- Job: passes the torque of a bell-shaped gear wheel on to the next, larger wheel in a servo's gear train.
- It turns between two bushes, bored 1.99 once pressed in and 2.4 long. Their thrust faces are 5.6 apart; the lower one is height 0. It needs 0.2 of end float.
- From 0 to 2.0 the bell's hub surrounds it and must drive it without slip. The hub comes on over the lower end.
- From 2.3 to 5.3 it meshes with a wheel of 51 teeth, module 0.3, 25 degrees, shift -0.5, at 9.3 centres. Ratio 51:11.
- At stall: 0.29 N m, 176 N along the teeth, and 133 N on the upper bush. It runs at 1,135 rpm.
- Greased, sealed in, and hit by shocks from the steering.
- 3,000 a year.

Eleven teeth of module 0.3 leave a root of only 2.85. A bore for a separate pin would leave little wall, so pinion and journals are one solid piece of 420 stainless. It is turned, hobbed, hardened to 54 HRC and ground.

The toothed body is 5.4 long, which leaves 0.2 of float between the thrust faces. The teeth are shifted 0.5 outward for thicker roots, and are 4.11 across.

Over the lowest 2.0 they are turned down to 3.7. That stub keys into a toothed hole in the hub, and the full-height teeth above it form the shoulder that stops the hub. A 0.15 chamfer leads it in.

The journals are 1.96 across, 0.03 loose in their bushes, and 2.3 long, so they stay inside them. With 133 N acting 1.4 from the shoulder, the upper one bends to 133 x 1.4 / 0.74 = 252 MPa, which is easy for hardened steel. Chamfers of 0.3 help both ends into bushes that can't be seen during assembly.

The part in FreeCAD (millimetres):

```python
"""Second pinion."""

import math
import FreeCAD as App
import Part
from FreeCAD import Vector

DECK_Z = 26
ROOF_Z = 38.4
HOOD_Z = 32.4
STAGES = [(0.3, 7, 46, 0.6), (0.3, 13, 49, 0.7), (0.3, 11, 51, 0.5), (0.4, 13, 43, 0.6)]
PINION_ADDENDA = (0.8, 0.9, 0.85, 0.85)
PRESSURE_ANGLES, BACKLASHES = (20, 20, 25, 25), (0.015, 0.015, 0.015, 0.01)  # degrees; mm a gear


def gear(stage, teeth, shift, addendum):
    """The sizes that a hob is set to, with the tip and root diameters."""
    module = STAGES[stage][0]
    return {"module": module, "teeth": teeth, "shift": shift, "pressure_angle": PRESSURE_ANGLES[stage], "backlash": BACKLASHES[stage],
            "tip": module * (teeth + 2 * (addendum + shift)), "root": module * (teeth + 2 * (shift - 1.25))}


SECOND_PINION = gear(2, STAGES[2][1], STAGES[2][3], PINION_ADDENDA[2])
RUNNING = 0.04
BREAK, END_FLOAT, GEAR_GAP, STUB_LEAD = 0.1, 0.2, 0.3, 0.15  # edge break, axial play, room between gears, lead-in of stubs and bores
PIN_LEAD = 0.3
JOURNAL_BUSH = (2, 3, 2.4)
BUSH_PROUD = 0.2
FIRST_FACE = 1
SECOND_FACE = 1.5
SECOND_STUB_D = 3.7
THIRD_FACE = 3
FIRST_Z = DECK_Z + GEAR_GAP
SECOND_Z = FIRST_Z + FIRST_FACE + GEAR_GAP
THIRD_Z = SECOND_Z + SECOND_FACE + GEAR_GAP
TOP_BUSH_Z = ROOF_Z - BUSH_PROUD
GEAR_TOP = TOP_BUSH_Z - END_FLOAT
THIRD_L, THIRD_STUB_L = GEAR_TOP - THIRD_Z, THIRD_FACE + BREAK
OUTPUT_FACE = THIRD_L - THIRD_STUB_L - GEAR_GAP
SECOND_PINION_Z = HOOD_Z + BUSH_PROUD
SECOND_L = GEAR_TOP - SECOND_PINION_Z
SECOND_STUB_L = THIRD_Z + OUTPUT_FACE - SECOND_PINION_Z
PIVOT_D, PIVOT_L = JOURNAL_BUSH[0] - RUNNING, JOURNAL_BUSH[2] - BREAK  # the second pinion's journals


def polar(r, angle):
    return Vector(r * math.cos(angle), r * math.sin(angle), 0)


def tooth_flank(g, tip):
    """Radius and half angle of an involute tooth, from where the hob's fillet ends to the diameter tip."""
    m, z, alpha = g["module"], g["teeth"], math.radians(g["pressure_angle"])
    base = m * z / 2 * math.cos(alpha)
    half = (m * (math.pi / 2 + 2 * g["shift"] * math.tan(alpha)) - g["backlash"]) / (m * z) + math.tan(alpha) - alpha
    start = math.hypot(base, m * z / 2 * math.sin(alpha) - m * (1 - g["shift"]) / math.sin(alpha))
    radii = [start + (tip / 2 - start) * f for f in (0, 0.4, 1)]
    return [(r, half - math.tan(math.acos(base / r)) + math.acos(base / r)) for r in radii]


def teeth_outline(g):
    """All teeth of a gear, the first along x."""
    tip, pitch = g["tip"], 2 * math.pi / g["teeth"]
    flank = tooth_flank(g, tip)
    (foot_r, foot), (_, top) = flank[0], flank[-1]
    edges = []
    for k in range(g["teeth"]):
        at = k * pitch
        for points in (
            [polar(r, at - a) for r, a in flank],
            [polar(tip / 2, at + a) for a in (-top, 0, top)],
            [polar(r, at + a) for r, a in reversed(flank)],
            [polar(foot_r, at + foot), polar(g["root"] / 2, at + pitch / 2), polar(foot_r, at + pitch - foot)],
        ):
            edges.append(Part.Arc(*points).toShape())
    return Part.Face(Part.Wire(edges))


def pinion(g, length, stub_d, stub_l):
    """A pinion whose teeth are shortened over stub_l at z = 0; that stub keys it into its wheel."""
    stub_r, clear_r = stub_d / 2, g["tip"] / 2 + 1
    # half section on the -x side, where an odd number of teeth leaves a gap for the seam
    profile = Part.makePolygon([
        Vector(0, 0, 0),
        Vector(-(stub_r - STUB_LEAD), 0, 0),
        Vector(-stub_r, 0, STUB_LEAD),
        Vector(-stub_r, 0, stub_l),
        Vector(-clear_r, 0, stub_l),
        Vector(-clear_r, 0, length),
        Vector(0, 0, length),
        Vector(0, 0, 0),
    ])
    blank = Part.Face(profile).revolve(Vector(0, 0, 0), Vector(0, 0, 1), 360)
    return teeth_outline(g).extrude(Vector(0, 0, length)).common(blank)


shaft = Part.makeCylinder(PIVOT_D / 2, SECOND_L + 2 * PIVOT_L, Vector(0, 0, -PIVOT_L))
shaft = shaft.makeChamfer(PIN_LEAD, [e for e in shaft.Edges if isinstance(e.Curve, Part.Circle)])

result = shaft.fuse(pinion(SECOND_PINION, SECOND_L, SECOND_STUB_D, SECOND_STUB_L)).removeSplitter()
Part.show(result)
```
